Front half of a field robot's sealed lower shell; five a year. Datum: ground under the drive axle's middle, x right, y forward, z up.

Rear half: meets it at y 190, glued with structural adhesive, M4 screws from behind at (x, z) ±50,107 and ±78,134, 4 mm pins at ±96,112. Cover: lies on z 148, outline ±126 at y 196, ±168 from 228 to 300, ±104 at 330, ±90 at 402; M4 screws at ±150,209, ±134,320, ±55,406; 5 mm sponge cord 5 inside the outline; hollow from 8 inside it. Swivel housings: 30 across, from below at ±138,360, their 47 mm flanges pushing up at z 120.3, three M4 on radius 19.5. Forks turn below z 110. Blank: covers a 50 mm opening at 0,235 on z 96, four 3.5 mm screws on radius 36.

One caster may take 120 N, 35 mm off its swivel's axis to any side. Rain, hosing, sun, bumps at the nose.

Five a year rules out a mould, and sun rules in ASA, so I print it on its floor with 3 mm walls and seal it with paint. The floor steps from 96 up to 112 at the nose, which clears the turning forks.

The cord lies in a groove 6.4 wide and 3.4 deep, so the closed cover squeezes it by 32%. A lip inside it stands 0.6 clear of the cover. The cover's screws go into heat-set inserts in ears outside the seal, so their holes can't leak inward. The ears flare into the rim at 45 degrees and stand on webs. At the nose a rib joins two of them and stands 2 mm proud of them, so it takes the bump.

The caster brackets lie outside the sealed room, 16 thick. The housing's flange pushes on their underside, so the screws only keep it from tipping: the wheel stands 35 mm off the axis and the seat ends at 23, which leaves them 120 × 12 = 1440 N mm, under 50 N each. In the bracket, 120 N at 85 mm, with the caster turned outward, on a 52 × 16 section is about 5 MPa. A 12 mm bulkhead at the joint holds inserts and pins. Adhesive over its whole face keeps the water out there; the screws clamp it.

The model, in FreeCAD:

```python
"""Front tub."""

import math
import FreeCAD as App
import Part
from FreeCAD import Vector

CLEAR = {2.2: 2.6, 2.9: 3.4, 3.5: 4, 4.2: 4.8, 4: 4.5, 5: 5.5, 6: 6.6}
PILOT = {2.2: 1.7, 2.9: 2.3, 3.5: 2.8, 4.2: 3.3}
INSERT_D = 5
INSERT_DEPTH = 9.5
BOSS_D = 11
DOWEL_GLUED = 4.1
RIM = [(140, -130, 26), (165, -102, 26), (165, 50, 20), (126, 84, 12), (126, 196, 12), (168, 228, 20), (168, 300, 20), (104, 330, 12), (90, 402, 26)]
WALL, RIM_Z, FLOOR_Z = 3, 148, 56
MID_FLOOR_Z, NOSE_FLOOR_Z = 96, 112  # the floor steps up to clear the casters
KEEL = [(-150, 107, 0), (-99, FLOOR_Z, 10), (150, FLOOR_Z, 10), (186, MID_FLOOR_Z, 8), (280, MID_FLOOR_Z, 8), (296, NOSE_FLOOR_Z, 6), (420, NOSE_FLOOR_Z, 0), (420, 170, 0), (-150, 170, 0)]
TUB_INSET_FOOT, TUB_INSET_TOP, TUB_WALL_TOP_Z, RIM_T = 13, 7.3, 136, 5
SPLIT_Y = 190  # tub and cover are each joined from two prints here, to fit the printer
JOINT_REAR_T, JOINT_FRONT_T, JOINT_INSET = 6, 12, 58
TUB_JOINT = [(50, 107), (78, 134)]  # (x, z) of the joint's screws
TUB_DOWEL = (96, 112)
CORD_INSET = 5
GROOVE_W = 6.4
GROOVE_DEPTH = 3.4
LIP_INSET = 8.6
LIP_H = 3
RIM_LUGS = [(150, 209), (134, 320), (55, 406)]
LUG_SIDES = (5, 7, 9)  # the side of the rim that each stands on, from the rear
LUG_H, LUG_FLARE, LUG_BLEND, LUG_WEB_H, LUG_WEB_W = 12, 45, 4, 19, 6  # each lug is an ear that flares into the rim, and on the tub stands on a web
NOSE_RIB_HALF, NOSE_RIB_PROUD = 60, 2  # a rib across the tub's nose joins its two lugs and meets an obstacle before the cover does
BLANK_Y = 235
BLANK_OPENING = 50
BLANK_SCREW_R = 36
CASTER_X = 138
CASTER_Y = 360
BEARING_LIP = 2
FORK_T = 4.76
FORK_Z = 105
PIN_SHOULDER_Z = 6.5
SWIVEL_Z = FORK_Z + FORK_T + PIN_SHOULDER_Z - BEARING_LIP
HOUSING_D, HOUSING_PLAY, HOUSING_FLANGE_D, HOUSING_FLANGE_T, HOUSING_SCREW_R = 30, 0.2, 47, 6, 19.5  # the bracket stands on the housing's flange
BRACKET_SEAT_Z, BRACKET_T, BRACKET_KNEE_Z, BRACKET_R, BRACKET_FOOT_R = SWIVEL_Z + HOUSING_FLANGE_T, 16, 126, 26, 19
BRACKET_TOP_Z = BRACKET_SEAT_Z + BRACKET_T
UP = Vector(0, 0, 1)
DOWN = Vector(0, 0, -1)
FORE = Vector(0, 1, 0)
SIDES = (-1, 1)
YZ = App.Rotation(Vector(1, 1, 1), 120)
XZ = App.Rotation(Vector(1, 0, 0), 90)


def both(points):
    return [(side * p[0], *p[1:]) for side in SIDES for p in points]


def level(points, z):
    return [(x, y, z) for x, y in points]


def circle(radius, count, start=0):
    return [(radius * math.cos(a), radius * math.sin(a)) for a in (math.radians(start + 360 * k / count) for k in range(count))]


def drill(shape, points, d, depth, way=DOWN):
    """The shape with a hole that goes in along way from each point."""
    return shape.cut([Part.makeCylinder(d / 2, depth, Vector(*p), way) for p in points])


def block(x0, x1, y0, y1, z0, z1):
    return Part.makeBox(x1 - x0, y1 - y0, z1 - z0, Vector(x0, y0, z0))


def mirrored(half):
    return [*half, *((-x, y, r) for x, y, r in reversed(half))]


def oblong(x0, x1, y0, y1, r):
    return [(x0, y0, r), (x1, y0, r), (x1, y1, r), (x0, y1, r)]


def rounded(corners, inset=0.0, place=App.Placement()):
    """The wire through corners (x, y, radius), which run anticlockwise, drawn in by inset all round."""
    stops = []
    for before, here, after in zip(corners[-1:] + corners[:-1], corners, corners[1:] + corners[:1]):
        corner = Vector(*here[:2])
        a, b = (corner - Vector(*before[:2])).normalize(), (Vector(*after[:2]) - corner).normalize()
        point = corner + Vector(-a.y - b.y, a.x + b.x, 0) * (inset / (1 + a.dot(b)))
        turn = math.atan2(a.cross(b).z, a.dot(b))
        radius = here[2] and max(here[2] - math.copysign(1, turn) * inset, 0.8)
        if radius:
            run, rise = radius * math.tan(abs(turn) / 2), radius * (1 / math.cos(turn / 2) - 1)
            stop = [point - a * run, point + (b - a).normalize() * rise, point + b * run]
        else:
            stop = [point]
        stops.append([place.multVec(p) for p in stop])
    edges = []
    for here, after in zip(stops, stops[1:] + stops[:1]):
        if len(here) > 1:
            edges.append(Part.Arc(*here).toShape())
        edges.append(Part.LineSegment(here[-1], after[0]).toShape())
    return Part.Wire(edges)


def plan(corners, z, inset=0.0):
    return rounded(corners, inset, App.Placement(Vector(0, 0, z), App.Rotation()))


def prism(corners, z0, z1, inset=0.0):
    return Part.Face(plan(corners, z0, inset)).extrude(Vector(0, 0, z1 - z0))


def across(corners, half, inset=0.0):
    """A side profile (y, z, radius), extruded to half on each side of the middle."""
    profile = rounded(corners, inset, App.Placement(Vector(-half, 0, 0), YZ))
    return Part.Face(profile).extrude(Vector(2 * half, 0, 0))


def band(corners, z0, z1, outer, inner):
    """A closed wall or groove between two insets of an outline."""
    return prism(corners, z0, z1, outer).cut(prism(corners, z0, z1, inner))


def ear(lug, a, b):
    """The corners of a lug that stands outside the rim's side from a to b: foot, tip and foot."""
    start = Vector(*a[:2])
    along, flare = (Vector(*b[:2]) - start).normalize(), math.radians(LUG_FLARE)
    out = Vector(along.y, -along.x, 0)
    stand = (Vector(*lug) - start).dot(out)
    root, reach = Vector(*lug) - out * stand, stand + BOSS_D / 2 / math.sin(flare)
    foot = along * (reach * math.tan(flare))
    return [(p.x, p.y, r) for p, r in ((root - foot, LUG_BLEND), (root + out * reach, BOSS_D / 2), (root + foot, LUG_BLEND))]


def shifted(points, by):
    return [(x + by[0], y + by[1]) for x, y in points]


OUTLINE = mirrored(RIM)
RIM_SEATS = level(both(RIM_LUGS), RIM_Z)
RIM_SIDES = list(zip(OUTLINE[-1:] + RIM, RIM + OUTLINE[len(RIM):]))
EARS = {side: ear(lug, *RIM_SIDES[side]) for side, lug in zip(LUG_SIDES, RIM_LUGS)}
EARED_OUTLINE = mirrored([corner for side in range(len(RIM_SIDES)) for corner in EARS.get(side, []) + RIM[side:side + 1]])
TUB_JOINT_SEATS = [(x, SPLIT_Y, z) for x, z in both(TUB_JOINT)]
TUB_DOWEL_SEATS = [(x, SPLIT_Y, z) for x, z in both([TUB_DOWEL])]
BLANK_SEATS = level(shifted(circle(BLANK_SCREW_R, 4, 45), (0, BLANK_Y)), MID_FLOOR_Z)
CASTERS = [(side * CASTER_X, CASTER_Y) for side in SIDES]
SWIVEL_POINTS = circle(HOUSING_SCREW_R, 3, 90)


def tub_body(wall=0.0):
    """The tub's outside, or with wall the room in it."""
    sections = [plan(OUTLINE, FLOOR_Z - 1, TUB_INSET_FOOT + wall), plan(OUTLINE, TUB_WALL_TOP_Z, TUB_INSET_TOP + wall)]
    if wall:
        sections.append(plan(OUTLINE, RIM_Z + 2 * LIP_H, TUB_INSET_TOP + wall))
    else:
        sections.append(plan(OUTLINE, RIM_Z - RIM_T))
    body = Part.makeLoft(sections, True, True)
    if not wall:
        body = body.fuse(prism(EARED_OUTLINE, RIM_Z - RIM_T, RIM_Z))
    return body.common(across(KEEL, 200, wall))


def lug_web(corners):
    """The sections that carry an ear down past its insert, and from there at 45 degrees into the wall"""
    left, tip, right = (Vector(*c[:2]) for c in corners)
    root, narrow = (left + right) * 0.5, (right - left).normalize() * (LUG_WEB_W / 2)
    out = (tip - root).normalize()
    sunk = root - out * (TUB_INSET_TOP + WALL)

    def section(z, left, tip, right, radius, depth):
        return plan([(p.x, p.y, r) for p, r in ((left - out * depth, 0), (left, 0), (tip, radius), (right, 0), (right - out * depth, 0))], z)

    upright = [section(z, left, tip, right, BOSS_D / 2, TUB_INSET_TOP + WALL + 1) for z in (RIM_Z - RIM_T, RIM_Z - LUG_H)]
    return [*upright, section(RIM_Z - LUG_H - LUG_WEB_H, sunk - narrow, sunk + out * 1.5, sunk + narrow, 1, 1)]


def nose_rib():
    """The nose rib, whose underside runs into the wall at 45 degrees."""
    root, rim, tip = RIM[-1][1] - TUB_INSET_FOOT, RIM[-1][1] - 1, RIM_LUGS[-1][1] + BOSS_D / 2 + NOSE_RIB_PROUD
    wide, knee = NOSE_RIB_HALF + tip - rim, RIM_Z - LUG_H + 1
    rib = prism(mirrored([(wide, root, 0), (wide, rim, 0), (NOSE_RIB_HALF, tip, 8)]), NOSE_FLOOR_Z, RIM_Z)
    return rib.common(across([(root, knee - tip + root, 0), (tip + 1, knee + 1, 0), (tip + 1, RIM_Z, 0), (root, RIM_Z, 0)], RIM[-1][0]))


def tub():
    """The tub with its rim, seal groove, screw lugs and the bulkhead at the joint."""
    room = tub_body(WALL).cut(block(-200, 200, SPLIT_Y - JOINT_REAR_T, SPLIT_Y + JOINT_FRONT_T, 0, RIM_Z - 5))
    gap = RIM[3][0] - JOINT_INSET
    opening = rounded(oblong(-gap, gap, MID_FLOOR_Z + 19, RIM_Z + 20, 12), place=App.Placement(Vector(0, SPLIT_Y - 14, 0), XZ))
    room = room.fuse(Part.Face(opening).extrude(Vector(0, 28, 0)))

    webs = [Part.makeLoft(lug_web(corners), True, True) for corners in list(EARS.values())[:-1]]
    webs += [web.mirror(Vector(0, 0, 0), Vector(1, 0, 0)) for web in webs]
    lip = band(OUTLINE, RIM_Z, RIM_Z + LIP_H, LIP_INSET, LIP_INSET + 2 * WALL)
    shell = tub_body().multiFuse([lip, *webs, nose_rib()]).removeSplitter()
    shell = shell.cut(room)
    shell = shell.cut(band(OUTLINE, RIM_Z - GROOVE_DEPTH, RIM_Z, CORD_INSET - GROOVE_W / 2, CORD_INSET + GROOVE_W / 2))
    return drill(shell, RIM_SEATS, INSERT_D, INSERT_DEPTH)


def bracket(side, reach, z):
    corners = [(CASTER_X + reach, CASTER_Y + reach, reach), (80, CASTER_Y + reach, 0), (80, 300, 0), (CASTER_X + reach - 14, 296, 0), (CASTER_X + reach, CASTER_Y - 18, 30)]
    return plan([(side * x, y, r) for x, y, r in corners][::side], z)


core = tub_body(WALL / 2)
brackets = []
for side in SIDES:
    sections = [bracket(side, BRACKET_FOOT_R, NOSE_FLOOR_Z + 0.5), bracket(side, BRACKET_R, BRACKET_KNEE_Z), bracket(side, BRACKET_R, BRACKET_TOP_Z)]
    brackets.append(Part.makeLoft(sections, True, True).cut(core))
part = tub().multiFuse(brackets).removeSplitter()
part = part.common(block(-200, 200, SPLIT_Y, SPLIT_Y + 300, 0, 200))
part = drill(part, TUB_JOINT_SEATS, INSERT_D, INSERT_DEPTH, FORE)
part = drill(part, TUB_DOWEL_SEATS, DOWEL_GLUED, 10, FORE)

for side, caster in zip(SIDES, CASTERS):
    room, far = HOUSING_FLANGE_D / 2 + 0.5, 2 * BRACKET_R
    x0, x1 = sorted((side * (CASTER_X - room), side * (CASTER_X + far)))
    part = part.cut(prism(oblong(x0, x1, CASTER_Y - room, CASTER_Y + far, room), NOSE_FLOOR_Z, BRACKET_SEAT_Z))
    bore = HOUSING_D + HOUSING_PLAY
    part = drill(part, level([caster], BRACKET_TOP_Z), bore, BRACKET_T)
    part = part.cut(Part.makeCone(bore / 2 + 0.5, bore / 2 - 0.5, 1, Vector(*caster, BRACKET_SEAT_Z), UP))
    part = drill(part, level(shifted(SWIVEL_POINTS, caster), BRACKET_TOP_Z), CLEAR[4], BRACKET_T)

posts = [Part.makeBox(9, 9, 11, Vector(x - 4.5, y - 4.5, z + 1)) for x, y, z in BLANK_SEATS]
part = part.multiFuse(posts).removeSplitter()
part = drill(part, BLANK_SEATS, PILOT[3.5], 10, UP)
part = drill(part, [(0, BLANK_Y, MID_FLOOR_Z)], BLANK_OPENING, 10, UP)

result = part
Part.show(result)
```
